The last wheel of a three-gear spur train in a robot's wrist is yours. It meshes with an idler of 83 teeth, module 2, 20° pressure angle, 16 mm wide, at a centre distance of 142 mm. It sits on the input shaft of a gear unit: a plain end 24 mm across and 15 long against a shoulder, with a key 8 wide, 11 long and 3 proud. An M6 screw and a 28 mm washer hold it from the front.

The motor's peak of 24 N m reaches this wheel as 67 N m, in both directions, at up to 1,620 rpm. The gears run in grease, and backlash shows up at the tool. One per robot, 300 a year.

A centre distance of 142 at module 2 asks for 142 teeth in all, so this wheel has 59. The tooth force is 67 / 0.059 = 1,140 N. Over a 16 mm face that bends a tooth by about 1,140 / (16 × 2 × 0.42) = 85 MPa, so the idler's width is enough.

The key decides the steel. It carries 67 / 0.012 = 5.6 kN on 11 × 3 mm, or 170 MPa, reversing at every start. I take quenched and tempered 42CrMo4, which also hardens well by induction on the teeth.

The blank is turned, broached for the key and hobbed, and the bore is ground to run true. At 10 m/s the flanks need finish grinding once they are hardened, so the hob leaves 0.1 mm on each, and a gear grinder takes that off to ISO 1328 grade 6. The finished teeth are 0.12 mm thin, as drawn, for a backlash of 0.24 in the mesh.

The wheel is a plain disc. It is 1 mm longer than the shaft's end, so the washer clamps the wheel and not the shaft.

The part in build123d (millimetres):

```python
"""Wheel 5."""

import math
from collections import namedtuple
from build123d import *

FLOOR = Location()
POINT = 118  # of a drill


def top(z, x=0, y=0):
    return Plane((x, y, z), (1, 0, 0), (0, 0, 1))


def polar(radius, angle):
    return radius * math.cos(math.radians(angle)), radius * math.sin(math.radians(angle))


def outline(*points):
    """A flat face through corners (x, y), or (x, y, radius) where they are rounded."""
    path = []
    for before, here, after in zip(points[-1:] + points[:-1], points, points[1:] + points[:1]):
        at = Vector(here[:2])
        if len(here) < 3 or not here[2]:
            path.append([at])
            continue
        a, b = (Vector(before[:2]) - at).normalized(), (Vector(after[:2]) - at).normalized()
        half = math.acos(a.dot(b)) / 2
        run = here[2] / math.tan(half)
        path.append([at + a * run, at + (a + b).normalized() * (here[2] / math.sin(half) - here[2]), at + b * run])
    edges = []
    for corner, following in zip(path, path[1:] + path[:1]):
        edges += [Edge.make_three_point_arc(*corner)] if len(corner) > 1 else []
        edges += [Edge.make_line(corner[-1], following[0])] if (following[0] - corner[-1]).length > 1e-6 else []
    face = Face(Wire(edges))
    return face if face.normal_at().Z > 0 else -face


def oblong(x0, x1, y0, y1, r=0):
    return outline((x0, y0, r), (x1, y0, r), (x1, y1, r), (x0, y1, r))


def raised(face, shape, height, taper=0, mode=Mode.ADD):
    """Extrudes a flat shape from a face along its normal, or against it if the height is negative."""
    extrude(face * shape, abs(height), dir=face.z_dir * math.copysign(1, height), taper=taper, mode=mode)


def pocket(face, shape, height):
    raised(face, shape, height, mode=Mode.SUBTRACT)


def spun(face, *profile):
    """The solid that a profile of (radius, height) sweeps about the normal of a face."""
    return Solid.revolve(Plane(face.origin, face.x_dir, -face.y_dir) * outline(*profile), 360, Axis(face.origin, face.z_dir))


def turned(face, *profile, mode=Mode.ADD):
    add(spun(face, *profile), mode=mode)


def drill(*sets):
    """Cuts sets of holes, with their threads at the major diameter, counterbores and drill points."""
    for holes in sets:
        r, mouth = holes.d / 2, (holes.sink_d or holes.tap or holes.d) / 2
        step = holes.sink or holes.tap_depth
        wall = [(mouth, 0), (mouth, -step), (r, -step)] if step else [(r, 0)]
        tool = spun(Plane.XY, (0, 0), *wall, (r, -holes.depth), (0, -holes.depth - r / math.tan(math.radians(POINT / 2))))
        add([place * tool for place in places(holes)], mode=Mode.SUBTRACT)


def places(holes, frame=FLOOR, sunk=False):
    """Where each hole's mouth lies, or the floor of its counterbore."""
    return [frame * holes.face.location * Pos(x, y, -holes.sink * sunk) for x, y in holes.spots]


Gear = namedtuple("Gear", "module teeth width")
IDLER_5 = Gear(2, 83, 16)
GEAR_5 = Gear(2, 59, 16)
BACKLASH = 0.12  # off each tooth, 0.24 a mesh. All plays of pilots and axle together take 0.08 of that, and the 0.16 left is over the 0.13 that ISO/TR 10064-2 asks for at least.


def chamfered(*steps, edge=0.5):
    """A turned profile from (radius, height) corners; those with a third number get a chamfer that wide, or the usual one if it is 0."""
    profile = []
    for before, here, after in zip(steps[-1:] + steps[:-1], steps, steps[1:] + steps[:1]):
        at = Vector(here[:2])
        profile += [here] if len(here) < 3 else [tuple(round(v, 4) for v in tuple(at + (Vector(p[:2]) - at).normalized() * (here[2] or edge))[:2]) for p in (before, after)]
    return profile


IDLER_SHOULDER = 2
IDLER_HUB = (60, 11)  # it lifts the teeth over reducer 5: diameter, length
WHEEL_5_END = (24, 15, 8)  # the input shaft of reducer 5: diameter, length, key
KEY_DEPTH = {10: 3.3, 8: 3.3, 6: 2.8}  # DIN 6885, in the hub


def tip_radius(gear):
    return gear.module * (gear.teeth / 2 + 1)


def toothed(gear):
    """The outline of an involute spur gear, pressure angle 20 degrees."""
    pitch, pressure = gear.module * gear.teeth / 2, math.radians(20)
    base, root = pitch * math.cos(pressure), pitch - 1.25 * gear.module
    involute = lambda a: math.tan(a) - a
    half = lambda r: math.degrees((math.pi * gear.module / 2 - BACKLASH) / (2 * pitch) + involute(pressure) - involute(math.acos(min(base / r, 1))))
    radii, step, edges = [max(base, root) + (tip_radius(gear) - max(base, root)) * k / 2 for k in range(3)], 360 / gear.teeth, []
    for middle in (k * step for k in range(gear.teeth)):
        rising, falling = [polar(r, middle - half(r)) for r in radii], [polar(r, middle + half(r)) for r in radii[::-1]]
        start, end, following = (polar(root, middle + a) for a in (-half(root), half(root), step - half(root)))
        edges += [Edge.make_line(start, rising[0]), Edge.make_line(falling[2], end)] if base > root else []
        edges += [Edge.make_three_point_arc(*rising), Edge.make_line(rising[2], falling[0]), Edge.make_three_point_arc(*falling), Edge.make_line(end, following)]
    return Face(Wire(edges))


def gear_blank(gear, bore):
    """The profile of a gear before its teeth are cut. They start at z = 0."""
    r, (hub, length) = tip_radius(gear), IDLER_HUB
    rim = [(r, 0), (r, gear.width), (bore / 2, gear.width, 0)]
    if gear is IDLER_5:
        return chamfered(*rim, (bore / 2, IDLER_SHOULDER - length), (23, IDLER_SHOULDER - length), (23, -length), (hub / 2, -length, 0), (hub / 2, 0))
    return chamfered(*rim, (bore / 2, 0, 0))


gear = GEAR_5
bore = WHEEL_5_END[0]
key = WHEEL_5_END[2]
holes = ()

with BuildPart() as wheel:
    turned(Plane.XY, *[(radius + (radius == tip_radius(gear)), z) for radius, z in gear_blank(gear, bore)])
    raised(top(-gear.width), toothed(gear), 3 * gear.width, mode=Mode.INTERSECT)
    if key:
        pocket(Plane.XY, oblong(0, bore / 2 + KEY_DEPTH[key], -key / 2, key / 2), gear.width)
    drill(*holes)

result = wheel.part
```
